Four roller-lever switches under a rail cart tell it where the track ends. They are struck by cams on the floor and need a common support.

- Support from above: the flat underside of a steel cross member, 150 mm wide, used as datum.
- The switches stand side by side, 65 mm apart, their middles 250 mm below the datum.
- Each body is 42 mm wide and 76 mm high, and needs a flat back. Two M5 screws hold it, on a diagonal 30 mm across and 60 mm up.
- The levers' rollers hang 358 mm below the datum. Each may be pushed along the track, square to the switches' backs, with 50 N.
- A switch must not shift noticeably when struck.
- The lower end must stay 50 mm or more above the rollers' centres.
- Dust and oil; painted with the frame.
- 60 a year.

All four switches share one flat plate, so their levers stay in line. It is S235, 12 mm thick, laser cut and welded along its upper edge to the cross member.

The plate is 260 mm wide. The four bodies cover 3 x 65 + 42 = 237 mm, which leaves 11.5 mm at each side. It hangs down 300 mm, 12 mm past the bodies and 58 mm above the rollers' centres. The lower corners are rounded to 10 mm.

Thickness is chosen for stiffness and thread, not strength. If all four levers were struck at once, 200 N x 358 mm would bend the plate to 11 MPa at the weld. One lever's 50 N moves the lower edge by less than 0.1 mm.

The 12 mm also gives the M5 screws twice their diameter of thread, so the eight holes are tapped straight into the plate and no nuts are needed behind.

The part in FreeCAD (millimetres):

```python
"""Limit bracket. Its origin is the middle of the lower edge, with y up; the upper edge, at y = 300, meets the cross member's underside.
Names ending in _Z are heights over the lowest point of the cart's wheel flanges."""

import FreeCAD as App
import Part
from FreeCAD import Vector

THICK = 20
PLATE = 12
HEIGHT = 700  # deck over the rail top
TREAD_D, FLANGE_D = 500, 540
RAIL_Z = (FLANGE_D - TREAD_D) / 2
DECK_Z = RAIL_Z + HEIGHT
UNDER = DECK_Z - THICK
CROSS = (150, 250, 14, 28)  # hollow sections: width, depth, wall, corner
CROSS_Z = UNDER - CROSS[1]
LIMIT_MID = -250
LIMIT_PITCH = 65
LIMIT_Z = 200
LIMIT_SCREWS = (30, 60)
LIMIT_XS = [LIMIT_MID + LIMIT_PITCH * (k - 1.5) for k in range(4)]
LIMIT_BRACKET_W, LIMIT_BRACKET_Z = 260, 150
LIMIT_HOLES = [(x - LIMIT_MID + s * LIMIT_SCREWS[0] / 2, LIMIT_Z - LIMIT_BRACKET_Z + s * LIMIT_SCREWS[1] / 2) for x in LIMIT_XS for s in (1, -1)]

bracket = Part.makeBox(LIMIT_BRACKET_W, CROSS_Z - LIMIT_BRACKET_Z, PLATE, Vector(-LIMIT_BRACKET_W / 2, 0, 0))
corners = [e for e in bracket.Edges if e.CenterOfMass.y < 0.01 and abs(e.CenterOfMass.z - PLATE / 2) < 0.01]
bracket = bracket.makeFillet(10, corners)
bracket = bracket.cut([Part.makeCylinder(2.5, PLATE, Vector(x, y, 0)) for x, y in LIMIT_HOLES])

result = bracket
Part.show(result)
```
